A finger has to push a small disc sideways to uncover a door viewer, and it needs something to push on. The disc is 2 mm brass with a 2.1 mm hole, countersunk at 90 degrees to 3 mm on the back. That back slides on another face, so your part must finish flush with it. The hole's centre is 2.75 mm from the disc's rim; don't overhang the rim.

Doors swing back against walls, so no more than 7.5 mm may stand above the disc. Normal use is under 2 N sideways, but children will pull with 50 N along the axis. It must not turn sharp or loose over the years. 100,000 a year, and pennies each.

At this volume and price the part is cold headed from C260 brass wire, which wastes almost nothing and is ductile enough to be peened afterwards. It is nickel plated before it is set.

A 3.8 mm post stands on the disc and flares into a domed head about 4.8 mm across, so a fingertip doesn't slip off. The widest line is rounded to 0.3 mm. From there the shape only narrows in both directions, so it leaves the dies freely. At 5.1 mm high it keeps well inside the limit, and it stays 0.3 mm inside the disc's rim.

The 2 mm spigot fills the disc's thickness and is peened out to 3 mm in the countersink, flush behind. A 50 N pull puts 50 / 3.14, or about 16 MPa, into it. The post's wider foot bears on the disc and takes the sideways push.

The part in CadQuery (millimetres):

```python
"""Knob. Stands on the cover's face; its spigot is peened flush into the countersink."""

import math

import cadquery as cq

COVER_T = 2
KNOB_SINK = 3
POST_D, POST_H, CAP_D, CAP_H, KNOB_H, CAP_ROUND = 3.8, 2.4, 5, 3.8, 5.1, 0.3
SPIGOT_D = 2

# The domed top is level on the axis and meets the flare at the cap's rim.
dome_h = KNOB_H - CAP_H
dome_r = ((CAP_D / 2) ** 2 + dome_h**2) / (2 * dome_h)
half_angle = math.asin(CAP_D / 2 / dome_r) / 2
dome_mid = (
    dome_r * math.sin(half_angle),
    KNOB_H - dome_r + dome_r * math.cos(half_angle),
)

outline = (
    cq.Workplane("XY")
    .moveTo(0, 0)
    .lineTo(POST_D / 2, 0)
    .lineTo(POST_D / 2, POST_H)
    .tangentArcPoint((CAP_D / 2, CAP_H), relative=False)
    .threePointArc(dome_mid, (0, KNOB_H))
    .close()
)
section = cq.Sketch().face(outline.val()).vertices(">X").fillet(CAP_ROUND).reset()

knob = cq.Workplane("XZ").placeSketch(section).revolve(360, (0, 0, 0), (0, 1, 0))

# Spigot, with its end spread into the countersink
spigot = (
    cq.Workplane("XZ")
    .polyline(
        [
            (0, -COVER_T),
            (KNOB_SINK / 2, -COVER_T),
            (SPIGOT_D / 2, (KNOB_SINK - SPIGOT_D) / 2 - COVER_T),
            (SPIGOT_D / 2, 0),
            (0, 0),
        ]
    )
    .close()
    .revolve(360, (0, 0, 0), (0, 1, 0))
)

result = knob.union(spigot)
```
